This block rides up and down in a robot's sprung hip and holds the plug that carries the leg. Datum: centre of its back face; x outward, z up.

- Behind: two upright ball-slide blocks at y ±11, M2 threads at z ±7. A sensor lever in a rubber sleeve, 3.6 × 4 mm, reaches 2.5 mm past the back face at the datum.
- Fixed stops at z ±22, within 4.4 mm of the centre plane and reaching out to x 3, must allow ±4 mm of travel.
- Springs 8 mm across, 6.4 mm inside, press on top and bottom at x 4.5, y ±9, with up to 10 N each.
- In front: a plug 32 mm across and 14.6 mm long. Two M2.5 screws stand 4 mm out of its end at z ±7.5. It has a 5 mm wide slot on each side, from y 11.5 outward, 3.8 mm deep. Its end is also hollowed 2.4 mm deep round y ±11, z ±7, for the heads of the M2 screws that go into the slide blocks.
- The servo in the plug has M2 threads, 4 mm deep, at x 15, z ±10.5, to be screwed from above and below.

The leg tips it with 1.3 N m. Twelve a year.

Stops 44 mm apart and ±4 mm of travel fix the height at 36 mm. A 32.3 mm bore for the plug then leaves 1.85 mm of wall above and below. The block is filament-printed in ABS, on its back with the bore upright, and solid, because the plug's screws and nuts press on its floor.

The bore's floor is 3.6 mm thick. The M2.5 nuts sink 2 mm into its back, and the sensor's sleeve presses into a rectangular hole at its centre. Two dogs on the floor enter the plug's slots and stop it from turning.

The foot presses the plug upward, so a flat land, 4.4 mm wide, takes up the 0.15 mm of play along the top of the bore. Pegs 5 mm long centre the springs.

A 3 mm boss on top sets the depth of the upper servo screw: an M2 × 14 on a 0.3 mm washer enters 3.2 mm of the 4 mm thread. A slot in the underside lets the lower screw through.

The model, in FreeCAD:

```python
"""Inner carriage. The centre of its back face, the brief's datum, lies at x = 23 here."""

import math

import FreeCAD as App
import Part
from FreeCAD import Vector

M2_CLEAR = 2.4
M25_CLOSE = 2.7
WASHER_D = 5
M25_NUT_AF = 5
M25_NUT_H = 2
PLAY = 0.15  # a side, where one piece is pushed into another
LEAD_IN = 0.3
SLIDE_H = 4.5
BLOCK_HOLES = 14
HEAVE_Y = 11
HEAVE_SPRING_X = 27.5
HEAVE_SPRING_Y = 9
PEG_D = 5.6
PEG_TIP = 0.9
HEAVE_PEG = 5
OUTER_FLOOR = 18.5
LEVER_L = 2.4
LEVER_T = 2
SLEEVE_T = 0.8
SLEEVE_SQUEEZE = 0.4
LEVER_SEAT = LEVER_L + 2 * SLEEVE_T - SLEEVE_SQUEEZE
INNER_BACK = OUTER_FLOOR + SLIDE_H
INNER_FACE, INNER_L, INNER_H, INNER_CHAMFER = 41, 37, 36, 4
PLUG_D = 32
PLUG_FLOOR = 26.6
HOLDER_SCREW_Z = 7.5
LOCK_BOSS_L, LOCK_BOSS_W, LOCK_BOSS_H = 7.5, 10, 3
DOG_Y, DOG_W, DOG_H = 11.8, 4.7, 3.5  # two dogs key the plug against the foot's fore-and-aft force
SERVO_SCREW_X = 19
SWING_X = 57
LOCK_X = SWING_X - SERVO_SCREW_X  # the lock screw runs through carriage and plug into the swing servo
BOTH = (1, -1)


def block(x, y, z):
    """A box between limits; a single number is a width about the middle."""
    x, y, z = (sorted(v) if isinstance(v, tuple) else (-v / 2, v / 2) for v in (x, y, z))
    return Part.makeBox(x[1] - x[0], y[1] - y[0], z[1] - z[0], Vector(x[0], y[0], z[0]))


def round_bar(d, start, way, length):
    """A cylinder from start, for pegs and holes."""
    return Part.makeCylinder(d / 2, length, Vector(*start), Vector(*way))


def peg(start, way, length):
    """A spring's peg, with a tip that leads the coil on."""
    r = PEG_D / 2
    shank = round_bar(PEG_D, start, way, length - PEG_TIP)
    tip = Part.makeCone(r, r - PEG_TIP, PEG_TIP, Vector(*start) + Vector(*way) * (length - PEG_TIP), Vector(*way))
    return shank.fuse(tip)


def seat_outline(x, margin):
    """The outline of the lever's seat at x, wider by a margin all round."""
    y = (LEVER_T + 2 * SLEEVE_T - SLEEVE_SQUEEZE) / 2 + margin
    z = LEVER_SEAT / 2 + margin
    return Part.makePolygon([Vector(x, -y, -z), Vector(x, y, -z), Vector(x, y, z), Vector(x, -y, z), Vector(x, -y, -z)])


def upper_edges(shape, width, top):
    """The two edges along x at the top of a block."""
    return [e for e in shape.Edges if e.CenterOfMass.z > top - 0.01 and abs(e.CenterOfMass.y) > width / 2 - 0.01]


carriage = block((INNER_BACK, INNER_FACE), INNER_L, INNER_H)
carriage = carriage.makeChamfer(INNER_CHAMFER, upper_edges(carriage, INNER_L, INNER_H / 2))
carriage = carriage.makeChamfer(0.5, [e for e in carriage.Edges if e.CenterOfMass.x > INNER_FACE - 0.01])

boss = block((INNER_FACE - 0.5 - LOCK_BOSS_L, INNER_FACE - 0.5), LOCK_BOSS_W, (INNER_H / 2, INNER_H / 2 + LOCK_BOSS_H))
boss = boss.makeFillet(1.2, upper_edges(boss, LOCK_BOSS_W, INNER_H / 2 + LOCK_BOSS_H))
pegs = [peg((HEAVE_SPRING_X, end * HEAVE_SPRING_Y, level * INNER_H / 2), (0, 0, level), HEAVE_PEG) for end in BOTH for level in BOTH]
carriage = carriage.multiFuse([boss] + pegs).removeSplitter()

# the countersink's cone runs to its point, a little below the plug's floor
sink_r = PLUG_D / 2 + 0.6
carriage = carriage.cut(round_bar(PLUG_D + 2 * PLAY, (INNER_FACE, 0, 0), (-1, 0, 0), INNER_FACE - PLUG_FLOOR))
carriage = carriage.cut(Part.makeCone(sink_r, 0, sink_r, Vector(INNER_FACE, 0, 0), Vector(-1, 0, 0)))

land = block((PLUG_FLOOR, INNER_FACE - 1), LOCK_BOSS_W, (PLUG_D / 2, PLUG_D / 2 + 1))  # land on which the plug bears, where the foot presses it
carriage = carriage.fuse(land).removeSplitter()
for end in BOTH:
    for level in BOTH:
        carriage = carriage.cut(round_bar(M2_CLEAR, (PLUG_FLOOR, end * HEAVE_Y, level * BLOCK_HOLES / 2), (-1, 0, 0), PLUG_FLOOR - INNER_BACK))
dogs = [block((PLUG_FLOOR, PLUG_FLOOR + DOG_H), (end * DOG_Y, end * (PLUG_D / 2 + 1)), DOG_W) for end in BOTH]
carriage = carriage.multiFuse(dogs).removeSplitter()

# for the heave sensor's lever
seat = Part.Face(seat_outline(INNER_BACK, 0)).extrude(Vector(PLUG_FLOOR - INNER_BACK, 0, 0))
carriage = carriage.cut(seat)
lead_in = Part.makeLoft([seat_outline(INNER_BACK + LEAD_IN, 0), seat_outline(INNER_BACK, LEAD_IN)], True, True)
carriage = carriage.cut(lead_in)

# the nuts of the plug's screws are pushed into these
nut_r = (M25_NUT_AF / 2 + PLAY / 3) / math.cos(math.pi / 6)
for level in BOTH:
    corners = [
        Vector(INNER_BACK, nut_r * math.cos(i * math.pi / 3), level * HOLDER_SCREW_Z + nut_r * math.sin(i * math.pi / 3))
        for i in range(6)
    ]
    nut = Part.Face(Part.makePolygon(corners + corners[:1])).extrude(Vector(M25_NUT_H, 0, 0))
    carriage = carriage.cut(nut)
    carriage = carriage.cut(round_bar(M25_CLOSE, (INNER_BACK, 0, level * HOLDER_SCREW_Z), (1, 0, 0), PLUG_FLOOR - INNER_BACK))
carriage = carriage.cut(round_bar(M2_CLEAR, (LOCK_X, 0, 0), (0, 0, 1), INNER_H))

# way to the swing servo's lower screw
slot_r = (WASHER_D + 0.6) / 2
slot_end = INNER_FACE + slot_r  # open at the carriage's face
a, b = Vector(LOCK_X, slot_r, 0), Vector(LOCK_X, -slot_r, 0)
c, d = Vector(slot_end, -slot_r, 0), Vector(slot_end, slot_r, 0)
slot = Part.Wire([
    Part.Arc(a, Vector(LOCK_X - slot_r, 0, 0), b).toShape(),
    Part.LineSegment(b, c).toShape(),
    Part.LineSegment(c, d).toShape(),
    Part.LineSegment(d, a).toShape(),
])
carriage = carriage.cut(Part.Face(slot).extrude(Vector(0, 0, -INNER_H / 2)))

result = carriage.removeSplitter()
Part.show(result)
```
